A four-legged teaching robot walks slowly on level benches and stands on flat feet. Datum: the middle of the ankle's hanger, which stands on this part.

- Hanger: a base 28 mm wide, flat to 32.5 mm forward and back; from there its ends slope up, to 39.5 mm at a height of 8 mm. It holds M2 nuts at 8 mm to each side and 16 mm ahead and behind, above a 2 mm web. It has 7 mm bores at the middle and 17 mm behind it.
- The ankle's axes cross 17 mm ahead of the datum.
- Load: 25 N. The ankle shifts its centre up to 20 mm ahead of the crossing and 19 mm to either side.
- A 1 mm rubber sole is glued on, 4 mm inside the outline. It has holes 41 mm across at the datum and 26 mm across 39 mm ahead, and the screws are reached through the first.
- Users may add sensors at the toe.
- Eighty a year.

The sole must reach past every point where the load can stand. Sideways that is 19 mm; a foot 60 mm wide has its rubber's edge at 26 mm. Ahead it is 37 mm from the datum; the toe is at 62 mm and the rubber ends at 58. The heel reaches 38 mm and tapers to 34 mm wide.

The foot is a tray: a 3 mm floor with a rim 3 mm thick, 8 mm high in all. The rim stiffens the floor for little weight. It is open at the heel, because the hanger's sloping end would cut into it: at the rim's top that end is 36.9 mm back, and the rim would begin at 35 mm.

Four M2 screws come from below, with heads sunk 1.7 mm. A round spigot centres the hanger. A second, 6.8 x 2 mm, only sets the direction; it is free lengthwise, so the two don't fight. Over the rubber's holes the floor is 1.2 mm thinner, as it doesn't meet the ground there.

Two rows of M2 holes in the toe, at 8 and 16 mm pitch, are meant for sensors. With the rubber's 26 mm hole only one of the eight could be used: the rubber would cover six and half of a seventh, and a screw's head there, 1.6 mm high, would stand 0.6 mm below the sole. So the sole's designer is asked to replace that hole with an opening 38 mm wide and 18 mm long, its corners rounded to 3 mm, centred 46 mm ahead of the datum. It clears the heads, 4 mm across, by 1 mm, and leaves 3 mm of rubber at the toe. The floor's relief is drawn to suit, and gives the heads 2.2 mm of room. The foot is sintered in PA12, sole down.

The part in CadQuery (millimetres):

```python
"""Foot. z = 0 is its underside, 3 mm below the hanger's base; the toe points to -y."""

import cadquery as cq

M2_HOLE, M2_COARSE, M2_SEAT, M2_SEAT_DEPTH = 2.3, 2.6, 4.4, 1.7  # ISO 273 coarse for screws far from their pilot
GRID = 8  # Bioloid hole grid
BED_CHAMFER = 0.5
SPIGOT_D = 6.8
SPIGOT_H = 1.3
SPIGOT_CHAMFER = 0.4
AX_HORN_FACE = 20.5
ROLL_SERVO_Y = 32.5
WIDE_GAP = 36
SIDE_HOLE = 1.8
WIDE_W = 28
WIDE_FORK_Y = ROLL_SERVO_Y + AX_HORN_FACE - WIDE_GAP
FOOT_W, FOOT_TOE, FOOT_HEEL, FOOT_TAPER, HEEL_W, FOOT_R = 60, 62, 38, 11, 34, 9
FOOT_H, FOOT_FLOOR, FOOT_RIM, FOOT_FLANK_R, HEEL_R = 8, 3, 3, 25, 3
TOE_HOLES = [(x, -40) for x in range(-16, 17, 2 * GRID)] + [(x, -52) for x in range(-16, 17, GRID)]
FOOT_SCREWS = [(x, y) for x in (-GRID, GRID) for y in (-2 * GRID, 2 * GRID)]
FOOT_RELIEF = 1.2  # the floor is thinner over the holes of the pad, where it does not meet the ground
FOOT_KEY = 2  # it only clocks the foot, and is free along it
RIM_HOLES, RIM_BOSS_D = [(s * 27.5, y) for s in (-1, 1) for y in (-52, 4)], 4.4
PAD_HOLES = [(0, 0, 41)]  # x, y, diameter
TOE_OPENING, TOE_OPENING_Y, TOE_OPENING_R = (38, 18), -46, 3  # in the pad, round the heads of the sensors' screws


def circles(z, points, d):
    return level(z).pushPoints(points).circle(d / 2)


def level(z):
    return cq.Workplane("XY", origin=(0, 0, z))


def mirrored(half):
    """A closed outline from the half of it that has x > 0."""
    return half + [(-x, y) for x, y in reversed(half)] + half[:1]


def spigot(section):
    """A pilot with a lead-in, raised from a face."""
    return section.extrude(SPIGOT_H).faces(">Z").edges().chamfer(SPIGOT_CHAMFER)


def foot_outline(z, inset):
    half = FOOT_W / 2 - inset
    sole = (
        cq.Sketch()
        .polygon(mirrored([(half, inset - FOOT_TOE), (half, FOOT_TAPER), (HEEL_W / 2 - inset / 2, FOOT_HEEL - inset)]))
        .vertices("not (<Y or >Y)")
        .fillet(FOOT_FLANK_R)
        .reset()
        .vertices("<Y")
        .fillet(FOOT_R - inset / 3)
        .reset()
        .vertices(">Y")
        .fillet(HEEL_R)
        .reset()
    )
    return level(z).placeSketch(sole)


key = cq.Sketch().rect(SPIGOT_D, FOOT_KEY).vertices().fillet(0.9).reset()
toe_opening = cq.Sketch().rect(*TOE_OPENING).vertices().fillet(TOE_OPENING_R).reset()

foot = (
    foot_outline(0, 0)
    .extrude(FOOT_H)
    .faces("<Z")
    .edges()
    .chamfer(BED_CHAMFER)
    .cut(foot_outline(FOOT_FLOOR, FOOT_RIM).extrude(FOOT_H))
    .cut(level(FOOT_FLOOR).center(0, FOOT_HEEL).rect(WIDE_W + 1, 4 * FOOT_RIM).extrude(FOOT_H))
    .union(circles(FOOT_FLOOR, RIM_HOLES, RIM_BOSS_D).extrude(FOOT_H - FOOT_FLOOR))
    .cut(circles(FOOT_FLOOR, RIM_HOLES, SIDE_HOLE).extrude(FOOT_H - FOOT_FLOOR))
    .union(spigot(circles(FOOT_FLOOR, [(0, 0)], SPIGOT_D)))
    .union(spigot(level(FOOT_FLOOR).center(0, WIDE_FORK_Y).placeSketch(key)))
    .cut(circles(0, TOE_HOLES, M2_HOLE).extrude(FOOT_FLOOR))
    .cut(circles(0, FOOT_SCREWS, M2_COARSE).extrude(FOOT_FLOOR))
    .cut(circles(0, FOOT_SCREWS, M2_SEAT).extrude(M2_SEAT_DEPTH))
)
for x, y, d in PAD_HOLES:
    foot = foot.cut(circles(0, [(x, y)], d).extrude(FOOT_RELIEF))
foot = foot.cut(level(0).center(0, TOE_OPENING_Y).placeSketch(toe_opening).extrude(FOOT_RELIEF))

result = foot
```
